A round riser lifts a large robot arm off the floor of a body shop. This part is its upright wall.

- It stands on a steel floor ring of 900 mm bore and 1,250 mm outside. Eight anchor bolts, in 26 mm holes on a 1,150 mm circle, must stay within reach from outside.
- It carries a top plate of 972 mm diameter, whose underside is 537 mm above the ring. The plate is joined to it all round from outside.
- Eight gussets, 420 mm high, brace it from outside at 22.5° and every 45° after that.
- A cable cleat with one M6 screw sits on the outside, 458 mm above the ring, at 156°.
- From the arm come 23 kN m of tilting moment and 13.4 kN m of twist.
- Indoors, painted after assembly. 1,500 a year.

The wall has to join two flat pieces and leave room for welds. I make it 992 mm outside and 15 mm thick. The top plate then rests 5 mm on the wall, and 10 mm of ledge outside the plate's rim takes the fillet weld. The anchor holes start 66 mm outside the wall, so a wrench reaches them.

Stress does not set the thickness. The tilting moment gives 23 × 10⁶ / (π × 488.5² × 15) = 2 MPa.

S235 plate is cut to a strip, rolled and welded along one seam, which needs no special tooling for this diameter. The length is 537 mm, with square ends. The cleat's M6 hole is blind, with 9 mm of thread, and lies above the gussets. The upper outside rim has a 0.3 mm chamfer, because hands meet that edge.

CAD program (build123d, mm):

```python
"""Riser shell."""

import math
from collections import namedtuple
from build123d import *

X = Vector(1, 0, 0)
Z = Vector(0, 0, 1)
ORIGIN = Vector(0, 0, 0)
RISER_H = 600
STOCK = 4  # on the machined faces of castings
LEAD = 0.8  # lead-in chamfer of seats
EDGE_BREAK = 0.3  # on the cut edges that a hand meets
PITCH = {3: 0.5, 4: 0.7, 5: 0.8, 6: 1, 8: 1.25, 10: 1.5, 12: 1.75, 16: 2, 20: 2.5, 24: 3}
CLEAR = {3: 3.4, 4: 4.5, 5: 5.5, 6: 6.6, 8: 9, 10: 11, 12: 13.5, 16: 17.5, 20: 24}
Holes = namedtuple("Holes", "points way d depth kind pitch", defaults=("drilled", None))
Seat = namedtuple("Seat", "at way d high bore fit", defaults=(0, False))
Flat = namedtuple("Flat", "at way along long wide high", defaults=(2 * STOCK,))
Slot = namedtuple("Slot", "at way along d depth")
SLOT_FLOAT = 1


def plan(z):
    return Plane.XY.offset(z)


def facing(at, way):
    """The plane through at that looks along way; its own x is up, or forward if it lies level."""
    return Plane(at, x_dir=X if abs(way.Z) > 0.9 else Z - way * way.Z, z_dir=way)


def ring(at, way, r, angles, first=0):
    """Points on a circle: so many at even steps, or at the given angles."""
    angles = [360 * k / angles for k in range(angles)] if isinstance(angles, int) else angles
    return [facing(at, way).from_local_coords(Vector(r, 0, 0).rotate(Axis.Z, first + a)) for a in angles]


def grid(xs, ys, zs):
    return [Vector(x, y, z) for x in xs for y in ys for z in zs]


def outline(points, plane):
    """A closed outline through (u, v) or (u, v, corner radius)."""
    with BuildSketch(plane, mode=Mode.PRIVATE) as sketch:
        Polygon(*[p[:2] for p in points], align=None)
        for u, v, *radius in points:
            if radius:
                fillet(sketch.vertices().sort_by_distance((u, v, 0))[0], radius[0])
    return sketch.sketch


def belt(circles, plane, inset=0):
    """The outline of a belt laid anticlockwise round circles (u, v, radius); a negative radius is a hollow."""
    circles = [(Vector(u, v), r - inset) for u, v, r in circles]
    pairs = list(zip(circles, circles[1:] + circles[:1]))
    leaves = [math.atan2((b - a).Y, (b - a).X) - math.acos((p - q) / (b - a).length) for (a, p), (b, q) in pairs]
    with BuildSketch(plane, mode=Mode.PRIVATE) as sketch:
        with BuildLine():
            for k, ((a, p), (b, q)) in enumerate(pairs):
                wrap = (leaves[k] - leaves[k - 1]) % math.copysign(math.tau, p)
                ways = [Vector(math.cos(t), math.sin(t)) for t in (leaves[k - 1], leaves[k - 1] + wrap / 2, leaves[k])]
                ThreePointArc(*[a + w * p for w in ways])
                Line(a + ways[2] * p, b + ways[2] * q)
        make_face()
    return sketch.sketch


def turned(profile, at=ORIGIN, way=Z, mode=Mode.ADD):
    """Revolves (radius, height) about way through at."""
    across = facing(at, way).x_dir
    return revolve(outline(profile, Plane(at, x_dir=across, z_dir=across.cross(way))), Axis(at, way), mode=mode)


def slab(circles, view, start, end, mode=Mode.ADD):
    return extrude(belt(circles, view(start)), abs(end - start), dir=(view(end).origin - view(start).origin).normalized(), mode=mode)


def brick(x0, x1, y0, y1, z0, z1, mode=Mode.ADD):
    with Locations(((x0 + x1) / 2, (y0 + y1) / 2, (z0 + z1) / 2)):
        return Box(abs(x1 - x0), abs(y1 - y0), abs(z1 - z0), mode=mode)


def core_hole(holes):
    """Diameter and full depth of the hole that is drilled for a tap."""
    pitch = holes.pitch or PITCH[holes.d]
    return round(holes.d - pitch + 0.01, 1), holes.depth + 2 * pitch


def cutters(cut):
    """What a flat, a slot, a seat or a set of holes takes away."""
    with BuildPart(mode=Mode.PRIVATE) as tool:
        if isinstance(cut, Flat):
            brick(-cut.long / 2, cut.long / 2, -cut.wide / 2, cut.wide / 2, 0, cut.high)
            planes = [Plane(cut.at, x_dir=cut.along, z_dir=cut.way)]
        elif isinstance(cut, Slot):
            slab([(s * SLOT_FLOAT, 0, cut.d / 2) for s in (-1, 1)], plan, 0, -cut.depth)
            planes = [Plane(cut.at, x_dir=cut.along, z_dir=cut.way)]
        elif isinstance(cut, Seat):
            r, h = cut.d / 2, cut.high
            turned([(0, 0), (r, 0), *([(r, h - LEAD), (r + 2 * LEAD, h + LEAD), (0, h + LEAD)] if cut.fit else [(r, h), (0, h)])])
            planes = [facing(cut.at, cut.way)]
        else:
            end = [(0, -cut.depth)]
            if cut.kind == "tapped":
                d, deep = core_hole(cut)
                end = [(d / 2, -cut.depth), (d / 2, -deep), (0, -deep - d / 2 * math.tan(math.radians(20)))]
            turned([(0, 0), (cut.d / 2, 0), (cut.d / 2, -cut.depth), *end])
            planes = [facing(p, cut.way) for p in cut.points]
    return [plane.location * tool.part.solid() for plane in planes]


def machine(*cuts):
    """Takes flats, slots and seats, then holes, off the piece being built. A dictionary holds the cuts by set-up."""
    cuts = [c for cut in cuts for c in (sum(cut.values(), []) if isinstance(cut, dict) else [cut])]
    faces = [[cut] for cut in cuts if isinstance(cut, (Flat, Slot)) or isinstance(cut, Seat) and cut.bore]
    spots = [cut for cut in cuts if isinstance(cut, Seat) and not cut.bore]
    for group in filter(None, [*faces, spots, [cut for cut in cuts if isinstance(cut, Holes)]]):
        add([tool for cut in group for tool in cutters(cut)], mode=Mode.SUBTRACT)


def radial(centre, way, r, angle, *sizes):
    """A hole in the rim of a round about way."""
    point, = ring(centre, way, r, (angle,))
    return Holes([point], (point - centre).normalized(), *sizes)


FOOT_H, FOOT = 42, (170, 352, 150, 330)
BASE_BOLTS = Holes(grid((-318, 318), (-222, 222), (FOOT_H,)) + grid((-232, 232), (-296, 296), (FOOT_H,)), Z, CLEAR[20], FOOT_H)
DATUM_X, DATUM_Y = FOOT[1] - 3, FOOT[3] - 3  # milled edges of the front feet, which stand against the riser's pins
Plate = namedtuple("Plate", "t edge holes threads windows drilled", defaults=({}, {}, (), ()))


def sleeve(bore, d, z0, z1, lead=0):
    """The profile of a tube or bar, with a lead-in at both ends."""
    return [(bore / 2, z0), (d / 2 - lead, z0), *([(d / 2, z0 + lead), (d / 2, z1 - lead)] if lead else []), (d / 2 - lead, z1), (bore / 2, z1)]


def circle(r, count, first=0, at=(0, 0)):
    return [(p.X, p.Y) for p in ring(Vector(at), Z, r, count, first)]


def lathed(profile, *cuts):
    with BuildPart() as piece:
        turned(profile)
        machine(*cuts)
    return piece.part


FLOOR_RING = Plate(25, 1250, {900: [(0, 0)], 26: circle(575, 8)})
RISER_FACED = 38
DATUM_PINS = Holes([Vector(DATUM_X + 8, 226, 0), Vector(DATUM_X + 8, -298, 0), Vector(300, DATUM_Y + 8, 0)], Z, 16, 31, "reamed")  # blind
RISER_TOP = Plate(RISER_FACED, 972, {400: [(0, 0)]}, {20: [(p.X, p.Y) for p in BASE_BOLTS.points]}, (), [DATUM_PINS._replace(points=[p + Z * RISER_FACED for p in DATUM_PINS.points])])
SHELL_D, SHELL_T, SHELL_H = 992, 15, RISER_H - FLOOR_RING.t - RISER_TOP.t
RISER_SHELL = sleeve(SHELL_D - 2 * SHELL_T, SHELL_D, 0, SHELL_H)
CLEAT_HOLE = radial(Z * 458, Z, SHELL_D / 2, 156, 6, 9, "tapped")
blank = lathed(RISER_SHELL, CLEAT_HOLE)

with BuildPart() as piece:
    add(blank)
    chamfer(piece.faces().sort_by(Axis.Z)[-1].outer_wire().edges(), EDGE_BREAK)

result = piece.part
```
